A two-armed robot of 73 kg stands on a stage. Two parallel rails carry its floor plate and tie it down.

- The plate lies on the rails with its underside 40 mm above the stage. It is 408 mm long in the rails' direction.
- Two M8 screws hold it to each rail, 172 mm either side of the rail's middle. They end 11 mm below the plate's underside.
- Their nuts are 22 mm long, 19 mm wide and 7.5 mm thick, bevelled to 11 mm wide at the bottom.
- The stage crew bolt the rail down from below with the same nuts. They learn only on the day where along its length the bolts can go.
- Each screw pulls with up to 2.5 kN when the arms accelerate.
- The rails' centrelines are 88 mm apart. No rail may be longer than 500 mm.
- Two rails a year.

The anchors have no fixed place, so drilled holes won't do. A T-slot along the whole underside lets them slide, and the same slot on top takes the plate's nuts. That is stock aluminium profile, sawn to 436 mm, and two pieces a year justify nothing more special.

The section is 60 mm wide and 40 mm high, which leaves 28 mm between the rails. Each slot has an 8.2 mm mouth for M8 and is 20 mm wide inside. Its floor is 12 mm down, 1 mm beyond the screw's end.

The lips are 4 mm thick and carry the pull. Each side of a nut takes 1250 N about 3.2 mm from the lip's root: 1250 x 3.2 / (22 x 4² / 6) = 68 MPa, less than half of what 6063-T6 stands before it yields. Four hollow chambers and a centre bore save weight between the slots.

The model, in CadQuery:

```python
"""Floor beam."""

import math
import cadquery as cq

SIDE = "XZ"


def ring(count, circle, start=None, at=(0, 0)):
    turns = [math.radians((180 / count if start is None else start) + 360 * k / count) for k in range(count)]
    return [(at[0] + circle / 2 * math.cos(t), at[1] + circle / 2 * math.sin(t)) for t in turns]


BEAM_W = 60
BEAM_H = 40
BEAM_HALF = 218
BEAM_SLOT = [(4.1, 0), (4.1, 4), (10, 4), (10, 8), (6, 12)]  # half width, depth: slot 8 of the 40 series


def beam_section():
    """Outline and voids of the floor beam, with a T-slot above and below."""
    top = [(u, BEAM_H - deep) for u, deep in BEAM_SLOT] + [(-u, BEAM_H - deep) for u, deep in BEAM_SLOT[::-1]]
    half = [(BEAM_W / 2 - 2, 0), (BEAM_W / 2, 2), (BEAM_W / 2, BEAM_H - 2), (BEAM_W / 2 - 2, BEAM_H), *top]
    void = [(13, 3), (27, 3), (27, 18.5), (7, 18.5), (7, 15), (13, 9)]
    voids = [[(s * u, BEAM_H / 2 + t * (v - BEAM_H / 2)) for u, v in void] for s in (-1, 1) for t in (-1, 1)]
    return half + [(-u, BEAM_H - v) for u, v in half], voids + [ring(12, 8, at=(0, BEAM_H / 2))]


outline, voids = beam_section()
beam = cq.Workplane(SIDE).polyline(outline).close()
for void in voids:
    beam = beam.polyline(void).close()

result = beam.extrude(BEAM_HALF, both=True)
```
